This is the turning body of an 800 kg palletizing robot, 60 a year, in a dusty hall. Sizes count from the waist axis, the foot's underside and the middle plane. It stands on a 728 mm turntable, 25 mm thick, which may be tapped. Two shoulder reducers share an axis 200 mm forward and 540 up; their 396 mm flanges seat 205 mm out on each side, with 346 mm bodies inward and sixteen M12 screws on a 368 mm circle. Between them swings an arm 292 mm wide, with a hub of 240 mm radius. A levelling rod's pin, with a 50 mm spigot, seats 45 mm behind, 658 up and 250 left, and carries 15 kN. Balancer brackets stand 200 mm forward, 781 up and 222 out on each side, pulling 3 kN each. A motor, 180 mm square and 295 tall, stands 167.5 mm behind the axis and must lift out backward. Two 12 mm pins stand 17 mm out of the turntable on a 692 mm circle, one 108 degrees from forward toward the left and one opposite. Six M10 screws on an 82 mm circle hold the rod's pin; four M12 hold each bracket, 48 mm before and behind its middle, 172 and 214 out. A fan's plate, 264 mm wide and 220 tall, sits 316 forward and 155 up, and a cover of 280 by 176 mm sits 282 out and 121 up on each side. Cables leave each side by an M25 gland, 78 behind and 261 up, and an M16 gland, 130 behind and 245 up. A lug on the left, reaching 386 mm from the axis, zeroes the waist. Tilting moment is 33 kN m; each reducer reacts 17.5 kN m.

Two heavy reducer seats, a foot and several brackets must hold their places on one hollow body. At 60 a year a cored sand casting in ductile iron does this with one pattern, and only the seats are milled.

A central well, 304 mm wide, leaves the arm 6 mm on each side. The box round it has walls of about 16 mm. The shoulder cheeks are 468 mm discs reaching 235 mm out, so each reducer flange sits in a 30 mm recess, with a 346 mm pilot bore behind it.

The foot is 22 mm thick under ten M16 screws on a 692 mm circle. The tilt loads the worst one with about 4 × 33 / (10 × 0.692) = 19 kN. Two locating pins set its angle.

A 200 mm square notch through the foot and back wall gives the motor 10 mm all round and its way out. A boss on the left carries the rod pin, and milled pads on top carry the brackets. The side windows also let the core stand on prints in the mould.

The part in build123d (millimetres):

```python
"""Turret: X points forward from the waist axis, Y up from the floor and Z to the robot's right; the foot's underside is at Y = 335."""

import math
from dataclasses import dataclass
from functools import cache
from typing import NamedTuple
from build123d import *

SHOULDER = Vector(200, 875)
REAR_PIN = Vector(-245, 118)
DRAFT, STOCK, PRINT, LEAD_IN = 1, 3, 45, 1
CASE_SLIP = 0.1
PITCH = {3: 0.5, 4: 0.7, 6: 1, 8: 1.25, 10: 1.5, 12: 1.75, 16: 2, 20: 2.5}
CLEARANCE = {3: 3.4, 4: 4.5, 6: 6.6, 8: 9, 10: 11, 12: 13.5, 16: 17.5, 20: 22}
COUNTERBORE = {6: 11, 8: 15, 10: 18, 12: 20, 16: 26}
DRILL_POINT = 140
DOWEL_D = 12
DOWEL_LENGTH = 35
DOWEL_SHANK = 18
TABLE_D = 728
TABLE_TOP = 335
MODULE = 2.5
GEAR_TEETH = 105
PINION_TEETH = 29
WAIST_MOTOR_AT = -MODULE * (GEAR_TEETH + PINION_TEETH) / 2  # behind the axis, where it lifts out clear of the lower arm
FOOT_TOP, FOOT_SEAT, FOOT_CIRCLE, BACK_FACING_D, BACK_FACING_AT = 365, 357, 692, 86, 375
TURRET_HALF, TURRET_WALL, WELL_HALF, CHIN_HALF = 225, 16, 152, 176
TURRET_SIDE = [(290, 345, 0), (290, 700, 0), (200, 880, 0), (-15, 880, 0), (-130, 705, 200), (-205, 545, 80), (-205, 345, 0)]
TURRET_PLAN = [(292, 150, 0), (235, 198, 120), (140, 228, 200), (-140, 228, 60), (-210, 185, 0)]
CHIN = [(312, 345, 0), (312, 620, 60), (447, 698, 90), (497, 765, 70), (497, 840, 14), (410, 846, 0), (268, 690, 0), (268, 345, 0)]
WELL = [(288, 300, 0), (288, 624, 70), (430, 718, 80), (464, 770, 0), (540, 770, 0), (540, 1170, 0), (-255, 1170, 0), (-255, 560, 0), (-188, 560, 0), (-188, 300, 0)]
MOTOR_NOTCH = 200  # in the back wall and the foot, round the waist motor
CHEEK_D, CHEEK_FACE, CHEEK_SEAT, CHEEK_CHAMFER = 468, 235, 205, 12
LUG_R, LUG_INNER, LUG_FACE = 62, 172, 250
SIDE_PAD, SIDE_PAD_OUT, SIDE_PAD_MIDDLE = (292, 208), 282, 450
SIDE_WINDOW = (220, 120)
SIDE_COVER_PITCH = (252, 150)
SIDE_COVER_MIDDLE = 456
SIDE_POCKET, SIDE_POCKET_MIDDLE, SIDE_PAD_WALL = (242, 166), 445, 26  # cores the pad out from behind, down to the foot
FAN_PAD_OUT, FAN_MIDDLE, FAN_WINDOW, FAN_COVER, FAN_COVER_PITCH = 316, 490, (200, 164), (264, 220), (240, 196)
MARK_LUG = [(42, 335, 0), (176, 335, 0), (176, 356, 6), (42, 356, 6)]  # the waist is zeroed by this lug
MARK_LUG_R = 386
CLEVIS_SEAT = 1116
CLEVIS_BASE = 124
CLEVIS_SCREWS = [(x, across) for x in (-48, 48) for across in (172, 214)]
GLANDS = {"power": (-78, 596, 25), "signal": (-130, 580, 16)}  # x, y, thread
CASE_D = 346
CASE_FLANGE_D = 396
CASE_CIRCLE = 368
CASE_SCREW_ANGLES = [quarter + angle for quarter in range(0, 360, 180) for angle in (15, 45, 60, 75, 105, 120, 135, 165)]


class Hub(NamedTuple):
    """A circle that an outline runs round."""

    x: float
    y: float
    r: float


PIN_D = 50
STUB_CIRCLE = 82
STUB_SPIGOT = 35


class Servo(NamedTuple):
    """Catalogue sizes of an AC servo motor with brake and encoder."""

    side: float
    flange: float
    pilot: float
    circle: float
    screw: int
    body: float
    length: float
    shaft: float
    shaft_length: float
    key: tuple
    end_screw: int


LARGE_SERVO = Servo(180, 20, 114.3, 200, 12, 222, 295, 35, 58, (10, 8, 32), 12)


def left(x, y, across):
    """A place on the robot's left side, with its z pointing outward."""
    return Location(Plane((x, y, -across), x_dir=(1, 0, 0), z_dir=(0, 0, -1)))


def right(x, y, across):
    return Pos(x, y, across)


def facing(x, y, angle):
    """A place in the middle plane whose z points that many degrees from forward toward up, and whose y lies across."""
    out = Vector(1, 0).rotate(Axis.Z, angle)
    return Location(Plane((x, y, 0), x_dir=out.rotate(Axis.Z, 90), z_dir=out))


def upward(x, y):
    return Location(Plane((x, y, 0), x_dir=(1, 0, 0), z_dir=(0, 1, 0)))


def circle(diameter, count, start=0):
    return at_angles(diameter, [start + 360 * k / count for k in range(count)])


def at_angles(diameter, angles):
    return [(diameter / 2 * math.cos(math.radians(a)), diameter / 2 * math.sin(math.radians(a))) for a in angles]


def corners(pitch):
    return [(x * pitch[0] / 2, y * pitch[1] / 2) for x, y in ((1, 1), (-1, 1), (-1, -1), (1, -1))]


SIDES = (left, right)
OVER = Rot(180, 0, 0)


def outline(points):
    """A face round corners (x, y, radius) and hubs, taken anticlockwise."""
    count, centres = len(points), [Vector(p[0], p[1]) for p in points]
    radii = [p.r if isinstance(p, Hub) else 0 for p in points]
    ways = []
    for k in range(count):
        run = centres[(k + 1) % count] - centres[k]
        ways.append(run.normalized().rotate(Axis.Z, math.degrees(math.asin((radii[k] - radii[(k + 1) % count]) / run.length))))
    bends = []
    for k, point in enumerate(points):
        come, go = ways[k - 1], ways[k]
        turn = math.degrees(math.atan2(come.cross(go).Z, come.dot(go)))
        if radii[k]:
            bends.append([centres[k] + come.rotate(Axis.Z, turn % 360 * share - 90) * point.r for share in (0, 0.5, 1)])
        else:
            reach = point[2] * abs(math.tan(math.radians(turn / 2)))
            inward = (go - come).normalized() * point[2] * (1 / math.cos(math.radians(turn / 2)) - 1)
            bends.append([centres[k] - come * reach, centres[k] + inward, centres[k] + go * reach])
    with BuildSketch(mode=Mode.PRIVATE) as sketch:
        with BuildLine():
            for k, bend in enumerate(bends):
                Line(bends[k - 1][2], bend[0])
                if points[k][2]:
                    ThreePointArc(*bend)
        make_face()
    face = sketch.face()
    return face if face.normal_at().Z > 0 else -face


def both_sides(half):
    """The whole of a plan (along, across, radius) of which one side is given."""
    return half + [(a, -b, r) for a, b, r in reversed(half) if b]


def oblong(size, radius, x=0, y=0):
    return outline([(x + a, y + b, radius) for a, b in corners(size)])


def disc(diameter, x=0, y=0):
    return Face(Wire.make_circle(diameter / 2, Plane((x, y, 0))))


def drafted(face, half, mode=Mode.ADD):
    """A prism that tapers both ways from the mould's parting."""
    side = extrude(face, amount=half, taper=DRAFT, mode=Mode.PRIVATE)
    return add(side + side.mirror(Plane.XY), mode=mode)


def prism(face, low, high, place=Pos(), mode=Mode.ADD):
    return extrude(place * Pos(0, 0, low) * face, amount=high - low, mode=mode)


def barrel(diameter, low, high, place=Pos(), mode=Mode.ADD):
    return prism(disc(diameter), low, high, place, mode)


def boss(diameter, low, high, place=Pos()):
    """A cast boss that has its diameter at the top."""
    with Locations(place * Pos(0, 0, (low + high) / 2)):
        Cone(diameter / 2 + (high - low) * math.tan(math.radians(DRAFT)), diameter / 2, high - low)


def lathed(points, place=Pos(), mode=Mode.ADD):
    """A body of revolution through points (diameter, z)."""
    section = Face(Wire.make_polygon([(d / 2, 0, z) for d, z in points]))
    return revolve(place * section, Axis.Z.located(place), mode=mode)


@dataclass
class Facing:
    """A round face, milled at z = 0 of its place."""

    place: Location
    outer: float
    inner: float = 0
    stock: float = STOCK

    def cut(self):
        lathed([(self.inner, 0), (self.outer, 0), (self.outer, self.stock + 1), (self.inner, self.stock + 1)], self.place, Mode.SUBTRACT)


@dataclass
class Bore:
    """A seat that is opened from a cored or cut hole, with a lead-in."""

    place: Location
    d: float
    depth: float
    cored: float
    lead_in: float = LEAD_IN

    def cut(self):
        mouth = [(self.d, -self.lead_in), (self.d + 2 * self.lead_in, 0)] if self.lead_in else [(self.d, 0)]
        lathed([(0, 0), (0, -self.depth), (self.d, -self.depth), *mouth], self.place, Mode.SUBTRACT)


@dataclass
class Undercut:
    """What a disc cutter takes out below z = 0 of its place: a circlip's groove, or spot faces behind a flange."""

    place: Location
    d: float
    width: float
    points: tuple = ((0, 0),)

    def cut(self):
        with Locations([self.place * Pos(x, y, -self.width / 2) for x, y in self.points]):
            Cylinder(self.d / 2, self.width, mode=Mode.SUBTRACT)


@dataclass
class Holes:
    """Drilled holes. depth is the thread's in a tapped hole; sink is a counterbore's diameter and depth."""

    place: Location
    points: list
    d: float
    depth: float
    through: bool = True
    pitch: float = 0
    sink: tuple = None
    reamed: bool = False

    @property
    def drill(self):
        return round(self.d - self.pitch, 2)

    @property
    def drilled(self):
        return self.depth + (1 if self.through else 3 * self.pitch)

    def places(self, lift=0):
        return [self.place * Pos(x, y, lift) for x, y in self.points]

    def heads(self):
        return self.places(-self.sink[1] if self.sink else 0)

    def threads(self):
        ends = zip(self.places(), self.places(-self.depth))
        return [{"male": False, "d": self.d, "pitch": self.pitch, "from": tuple(a.position), "to": tuple(b.position)} for a, b in ends]

    def cut(self):
        point = self.drill / 2 / math.tan(math.radians(DRILL_POINT / 2))
        tip = [(self.d, -self.drilled), (0, -self.drilled)] if self.through else [(self.d, -self.depth), (self.drill, -self.depth), (self.drill, -self.drilled), (0, -self.drilled - point)]
        mouth = [(self.sink[0], 0), (self.sink[0], -self.sink[1]), (self.d, -self.sink[1])] if self.sink else [(self.d, 0)]
        tool = lathed(list(dict.fromkeys([(0, 0), *mouth, *tip])), mode=Mode.PRIVATE)
        add([place * tool for place in self.places()], mode=Mode.SUBTRACT)


def tapped(place, points, size, depth, through=False, pitch=None):
    return Holes(place, points, size, depth, through, pitch or PITCH[size])


def clear(place, points, size, depth, sink=0):
    return Holes(place, points, CLEARANCE[size], depth, sink=(COUNTERBORE[size], sink) if sink else None)


def pin_holes(place, points, pin_length):
    """Blind, so that a pin can't work its way out."""
    return Holes(place, points, DOWEL_D, pin_length + 1, through=False, reamed=True)


TABLE_DOWEL_ANGLE = 108
FOOT_SCREWS = circle(FOOT_CIRCLE, 10, 18)
TABLE_DOWELS = circle(FOOT_CIRCLE, 2, TABLE_DOWEL_ANGLE)
LUG_PIN = SHOULDER + REAR_PIN
FOOT_UNDERSIDE = upward(0, TABLE_TOP) * OVER
FAN_PAD = facing(FAN_PAD_OUT, FAN_MIDDLE, 0) * Rot(0, 0, 90)
SIDE_PADS = [side(0, SIDE_COVER_MIDDLE, SIDE_PAD_OUT) for side in SIDES]
FAN_COVER_SCREWS = [(x * FAN_COVER_PITCH[0] / 2, y * FAN_COVER_PITCH[1] / 2) for x in (-1, 0, 1) for y in (-1, 0, 1) if x or y]
FAN_COVER_HOLES = tapped(FAN_PAD, FAN_COVER_SCREWS, 6, 14)
SIDE_COVER_HOLES = [tapped(pad, corners(SIDE_COVER_PITCH), 8, 16) for pad in SIDE_PADS]
GLAND_HOLES = {name: [tapped(side(x, y, TURRET_HALF), [(0, 0)], thread, TURRET_WALL, True, 1.5) for side in SIDES] for name, (x, y, thread) in GLANDS.items()}
CASE_SCREWS, STUB_SCREWS = at_angles(CASE_CIRCLE, CASE_SCREW_ANGLES), circle(STUB_CIRCLE, 6)
REDUCER_SEATS = [side(SHOULDER.X, SHOULDER.Y, CHEEK_SEAT) for side in SIDES]
LUG_SEAT = left(LUG_PIN.X, LUG_PIN.Y, LUG_FACE)
CLEVIS_PADS = [upward(SHOULDER.X, CLEVIS_SEAT) * Pos(0, way * (WELL_HALF + CHEEK_FACE) / 2) for way in (1, -1)]
TURRET_CUTS = [
    Facing(FOOT_UNDERSIDE, TABLE_D + 4, 370),
    Undercut(upward(0, FOOT_SEAT) * OVER, BACK_FACING_D, 12, circle(2 * BACK_FACING_AT, 10, 18)),
    clear(FOOT_UNDERSIDE, FOOT_SCREWS, 16, FOOT_SEAT - TABLE_TOP),
    pin_holes(FOOT_UNDERSIDE, [(x, -y) for x, y in TABLE_DOWELS], DOWEL_LENGTH - DOWEL_SHANK),
    *[cut for seat in REDUCER_SEATS for cut in (
        Facing(seat, CASE_FLANGE_D - 5, CASE_D - 12),
        Bore(seat * Pos(0, 0, CHEEK_FACE - CHEEK_SEAT), CASE_FLANGE_D + 2, CHEEK_FACE - CHEEK_SEAT, CASE_FLANGE_D - 5, 0),
        Bore(seat, CASE_D + CASE_SLIP, 24, CASE_D - 2 * STOCK),
        tapped(seat, CASE_SCREWS, 12, 30))],
    Facing(LUG_SEAT, 2 * LUG_R + 4),
    Bore(LUG_SEAT, PIN_D, STUB_SPIGOT + 3, PIN_D - 2 * STOCK),
    tapped(LUG_SEAT, STUB_SCREWS, 10, 20),
    *[Facing(pad, CLEVIS_BASE + 36, 0, STOCK + 2) for pad in CLEVIS_PADS],
    tapped(upward(SHOULDER.X, CLEVIS_SEAT), [(x, way * across) for way in (1, -1) for x, across in CLEVIS_SCREWS], 12, 22),
]
TURRET_JIG_HOLES = [FAN_COVER_HOLES, *SIDE_COVER_HOLES, *GLAND_HOLES["power"], *GLAND_HOLES["signal"]]


@cache
def turret_skin():
    with BuildPart() as foot:
        drafted(oblong((900, FOOT_TOP - TABLE_TOP + 60), 0, 0, (FOOT_TOP + TABLE_TOP) / 2 - 30), TABLE_D / 2 + 5)
        barrel(TABLE_D, TABLE_TOP - STOCK, FOOT_TOP + 5, upward(0, 0), Mode.INTERSECT)
    with BuildPart() as mark:
        prism(outline(MARK_LUG), -MARK_LUG_R, -TURRET_HALF)
        barrel(2 * MARK_LUG_R, 0, FOOT_TOP, upward(0, 0), Mode.INTERSECT)
    with BuildPart() as box:
        drafted(outline(TURRET_SIDE), TURRET_HALF)
        prism(outline(both_sides(TURRET_PLAN)[::-1]), 0, 1000, upward(0, 0), Mode.INTERSECT)
    with BuildPart() as chin:
        drafted(outline(CHIN), CHIN_HALF)
    with BuildPart() as cheeks:
        rim, edge = CHEEK_D - 2 * CHEEK_FACE * math.tan(math.radians(DRAFT)), CHEEK_FACE - CHEEK_CHAMFER
        cheek = [(rim, edge), (rim - 2 * CHEEK_CHAMFER, CHEEK_FACE), (0, CHEEK_FACE)]
        lathed([*[(d, -z) for d, z in reversed(cheek)], (CHEEK_D, 0), *cheek], Pos(SHOULDER))
    with BuildPart() as skin:
        add([foot.part, mark.part, box.part, chin.part, cheeks.part])
        lug = outline([(-128, 700, 0), (60, 700, 0), (90, 1068, 0), Hub(LUG_PIN.X, LUG_PIN.Y, LUG_R + 6)])
        extrude(-lug, amount=TURRET_HALF - 3, taper=DRAFT)
        boss(2 * LUG_R, 0, LUG_FACE + STOCK, left(LUG_PIN.X, LUG_PIN.Y, 0))
        drafted(oblong(SIDE_PAD, 10, 0, SIDE_PAD_MIDDLE), SIDE_PAD_OUT)
        drafted(oblong((CLEVIS_BASE + 8, 60), 4, SHOULDER.X, CLEVIS_SEAT - 24), CHEEK_FACE - 4)
        prism(oblong((FAN_COVER[0] + 6, FAN_COVER[1] + 6), 8), -15, 0, FAN_PAD)
    return skin.part


@cache
def turret_core():
    with BuildPart() as trays:
        side = offset(outline([(x, y - 60 * (y < 400), r) for x, y, r in TURRET_SIDE]), -TURRET_WALL - 3, kind=Kind.INTERSECTION, mode=Mode.PRIVATE)
        prism(side.face(), TURRET_WALL - TURRET_HALF, TURRET_HALF - TURRET_WALL)
        plan = offset(outline(both_sides(TURRET_PLAN)[::-1]), -TURRET_WALL, kind=Kind.INTERSECTION, mode=Mode.PRIVATE)
        prism(plan.face(), TABLE_TOP - PRINT + 10, 1000, upward(0, 0), Mode.INTERSECT)
        barrel(CHEEK_D - 16, -300, 300, Pos(SHOULDER), Mode.SUBTRACT)
    with BuildPart() as core:
        prism(outline(WELL), -WELL_HALF, WELL_HALF)
        add(trays.part)
        prism(oblong((MOTOR_NOTCH, MOTOR_NOTCH), 15, WAIST_MOTOR_AT), WELL[0][1], TABLE_TOP + LARGE_SERVO.length, upward(0, 0))
        for seat in REDUCER_SEATS:
            lathed([(0, -60), (CASE_D + 30, -60), (CASE_D + 2, -40), (CASE_D + 2, -23), (CASE_D - 2 * STOCK, -21), (CASE_D - 2 * STOCK, STOCK),
                    (CASE_FLANGE_D - 4, STOCK), (CASE_FLANGE_D - 4, 30 + PRINT), (0, 30 + PRINT)], seat)
        barrel(PIN_D - 2 * STOCK, WELL_HALF - 1, LUG_FACE + PRINT, left(LUG_PIN.X, LUG_PIN.Y, 0))
        prism(outline([(-140, 880, 0), (-34, 880, 0), (-18, 960, 0), (35, 1050, 0), (35, 1100, 0), (-140, 1100, 0)]), -LUG_INNER, 1 - WELL_HALF)
        prism(oblong(FAN_WINDOW, 14), -40, PRINT, FAN_PAD)
        for pad in SIDE_PADS:
            prism(oblong(SIDE_WINDOW, 14), -90, PRINT, pad)
            prism(oblong(SIDE_POCKET, 14, 0, (SIDE_POCKET_MIDDLE - SIDE_COVER_MIDDLE) * Plane(pad).y_dir.Y), -90, -SIDE_PAD_WALL, pad)
    return core.part


blank = turret_skin()
cuts = TURRET_CUTS + TURRET_JIG_HOLES
core = turret_core()

with BuildPart() as part:
    add(blank)
    if core:
        add(core, mode=Mode.SUBTRACT)
    for feature in cuts:
        feature.cut()

result = part.part
```
